A blue light line on the right side of a robot needs a cover that spreads the light of an LED strip 2.7 mm wide and 1.2 mm thick. It lies in a gap 8.8 mm wide between side cover and rear shell, on a ledge 245.7 mm from the robot's centre plane, and must end flush at 250 mm; seen from the side, with heights from the floor and lengths from the wheel axle, the gap's inner edge rises at 149.6 mm behind from a height of 125 mm, turns forward at a height of 193.6 mm through a radius of 41.6 mm, and follows an edge that climbs 3.5 degrees to 36 mm ahead. Trolleys and shoes brush past it, and 2,000 are needed a year.

The line turns a corner, so a straight profile won't do; the cover is moulded to its curve. Opal polycarbonate spreads the light and stands knocks.

An LED strip bends only across its thin side. I therefore stand it on edge, against the inner wall of a channel, so that it follows the corner the easy way. The channel is 3.6 mm wide at its floor and 2.9 mm deep, which takes the 2.7 mm strip with a little air.

The band is 8 mm wide, which leaves a 0.4 mm seam to the shell and another to the side cover, and 4.3 mm thick, which brings it flush. That leaves side walls of 2.15 mm, wide enough to bond to the ledge, and 1.4 mm of opal in front. The channel stops 1.5 mm short of both ends, so the ends are closed and no bare light escapes. One degree of draft on the outer sides frees them from the mould. That alone wouldn't free the part, because the polycarbonate shrinks onto the core that forms the channel. The channel's walls therefore have one degree too, which widens it from 3.6 mm at its floor to 3.7 mm at its mouth.

CAD program (build123d, mm):

```python
"""Right diffuser."""

import math
from build123d import *

DRAFT = 1
BILGE_Z = 124
FAIRING_REAR, FAIRING_TOP, FAIRING_SLOPE = -150, 194, 3.5
FAIRING_CORNER = 42
LIGHT_WIDTH = 8
LIGHT_END = 36
LIGHT_SEAT = 245.7
STRIP, DIFFUSER_WALL, DIFFUSER_T = (2.7, 1.2), 2.2, 4.3  # the strip stands on edge, so that it bends round the corner the flat way


def tan(angle):
    return math.tan(math.radians(angle))


def rounded(points):
    """A polygon of (x, y) or (x, y, corner radius), counter-clockwise."""
    with BuildSketch() as outline:
        Polygon(*[p[:2] for p in points], align=None)
        for x, y, r in (p for p in points if len(p) == 3):
            fillet(outline.vertices().sort_by_distance((x, y, 0))[0], r)
    return outline.face()


def fairing_top(y):
    return FAIRING_TOP + (y - FAIRING_REAR) * tan(FAIRING_SLOPE)


def light_outline(grow):
    """The rear and top edge of a fairing, which the light follows, run on ahead."""
    rear = FAIRING_REAR - grow
    return rounded([(rear, BILGE_Z), (300, BILGE_Z - 10), (300, fairing_top(300) + grow), (rear, fairing_top(rear) + grow, FAIRING_CORNER + grow)])


def light_band(inner, outer, x0, x1, short=0, end=LIGHT_END, draft=0):
    with BuildPart() as band:
        with BuildSketch(Plane.YZ.offset(x0)):
            add(light_outline(outer))
            add(light_outline(inner), mode=Mode.SUBTRACT)
            with Locations((end - short, BILGE_Z + 1 + short)):
                Rectangle(300, 200, align=(Align.MAX, Align.MIN), mode=Mode.INTERSECT)
        extrude(amount=x1 - x0, taper=draft)
    return band.part


with BuildPart() as diffuser:
    add(light_band(0, LIGHT_WIDTH, LIGHT_SEAT, LIGHT_SEAT + DIFFUSER_T, draft=DRAFT))
    depth = STRIP[0] + 0.2
    wall = DIFFUSER_WALL - depth * tan(DRAFT)  # the channel's draft widens its mouth, so that the strip fits down to its floor
    add(light_band(wall, LIGHT_WIDTH - wall, LIGHT_SEAT, LIGHT_SEAT + depth, 1.5, draft=DRAFT), mode=Mode.SUBTRACT)

result = diffuser.part
```
